A cook tips a hot drum with a hand lever, and this is what the hand holds. It goes on a steel tube 16 mm across, whose axis is 43 mm from the nearest wall; 110 mm of the tube is free. A steel collar, 29 mm across and 5 mm thick, caps the tube's upper end and should be held sideways by this part, standing about 1 mm proud of it. The hand pulls crosswise with up to 80 N while the thumb presses a ball above the collar. Steam, detergent, cooking fat and warmth from a burner reach it. Yearly need: 500.

The hand wants something soft that doesn't conduct heat and doesn't turn on the tube. EPDM rubber, pressed and cured in a two-part mould, stands warmth, steam and detergent. Cooking fat softens it slowly, so it has to be wiped; that is the price of a cheap rubber.

The length is 80 mm, about the breadth of a palm. The body narrows from 24.5 mm at the top to 21.5 mm at the bottom, which leaves the fingers 31 mm to the wall. A 33 mm flange at the top stops the hand from sliding up. It also holds the collar, in a cup 4 mm deep and 0.2 mm wider than the collar at its floor.

The bore is 16.1 mm, which leaves a thin film for glue. There is a small step in the diameter at 44 mm.

CAD program (FreeCAD, mm):

```python
"""Grip. z = 0 is the top; the lever collar lies in its cup."""

import FreeCAD as App
import Part
from FreeCAD import Vector

TUBE_D = 16
GRIP_L, GRIP_STEP, GRIP_D, GRIP_FLANGE_D, GRIP_FLANGE_T = 80, 36, (21.5, 23, 24), 33, 5.5
GRIP_GLUE = 0.1
LEVER_COLLAR_D = 29
LEVER_COLLAR_T = 5


def turn(*profile):
    """Revolves a profile of (diameter, z) about Z."""
    points = [Vector(d / 2, 0, z) for d, z in profile]
    section = Part.Face(Part.makePolygon(points + points[:1]))
    return Part.makeSolid(section.revolve(Vector(0, 0, 0), Vector(0, 0, 1), 360))


cup, (low, middle, high) = LEVER_COLLAR_T - 1, GRIP_D
grip = turn((LEVER_COLLAR_D + 0.4, 0), (GRIP_FLANGE_D, 0), (GRIP_FLANGE_D - 0.6, GRIP_FLANGE_T), (high + 0.5, GRIP_FLANGE_T + 1), (high, GRIP_L - GRIP_STEP), (middle, GRIP_L - GRIP_STEP),
            (low, GRIP_L - 1), (low - 2, GRIP_L), (TUBE_D + GRIP_GLUE, GRIP_L), (TUBE_D + GRIP_GLUE, cup), (LEVER_COLLAR_D + 0.2, cup))

result = grip
Part.show(result)
```
